- Holds the outer ring of a motor's front bearing against a shoulder, so that the shaft cannot be pulled forward.
- Bearing: outer ring 52 mm outside, inner ring 33.6 mm outside and turning. The outer ring stands 0.2 mm proud of the bracket round it.
- Bracket: 76 mm recess, four M4 threads on a 63 mm circle at 90° spacing.
- In front: a shaft seal leaves 8 mm from the bearing's face, screw heads (4 mm) included, but only 4.3 mm beyond radius 37.5.
- A circlip 33 mm across is fitted to the shaft through the plate afterwards, with pliers.
- Pull: 290 N. Some grease, no coolant.
- 20,000 a year.

A flat ring is enough, because the bearing stands proud: tightened down, the plate touches the ring first and grips it, not the bracket.

The 45 mm bore covers the outer ring by 3.5 mm all round. It also clears the turning inner ring by 5.7 mm and leaves 6 mm round the circlip for the pliers. The outside is 75 mm, for the 76 mm recess, which leaves 6 mm of plate beyond the screws' centres.

At 2.5 mm thick plus 4 mm heads, the stack takes 6.5 of the 8 mm. The 290 N comes to 73 N a screw. Holes of 4.5 mm let the plate settle without loading the threads sideways.

DC01 is stamped, pierced at one station and blanked at the next, then tumbled and zinc-plated. Piercing leaves its burrs on one face and blanking on the other, and a burr round the bore could keep the plate from lying flat on the ring. Tumbling takes them off; after it both faces serve alike, so it cannot be fitted wrong way round.

The part in OpenSCAD (millimetres):

```openscad
// Clamp plate. It clamps the front bearing's outer ring against its shoulder, behind the seal.

$fn = 96;

FRONT_LIP_D = 45;
CLAMP_D = 75;
CLAMP_T = 2.5;
CLAMP_R = 31.5;
CAP_HOLE = 4.5;

eps = 0.01;

module circle_of(r, count, start = 0) {
    for (k = [0 : count - 1])
        rotate([0, 0, start + 360 * k / count])
            translate([r, 0, 0])
                children();
}

module hole(d) {
    translate([0, 0, -eps])
        cylinder(d = d, h = CLAMP_T + 2 * eps);
}

difference() {
    cylinder(d = CLAMP_D, h = CLAMP_T);
    hole(FRONT_LIP_D);
    circle_of(CLAMP_R, 4)
        hole(CAP_HOLE);
}
```
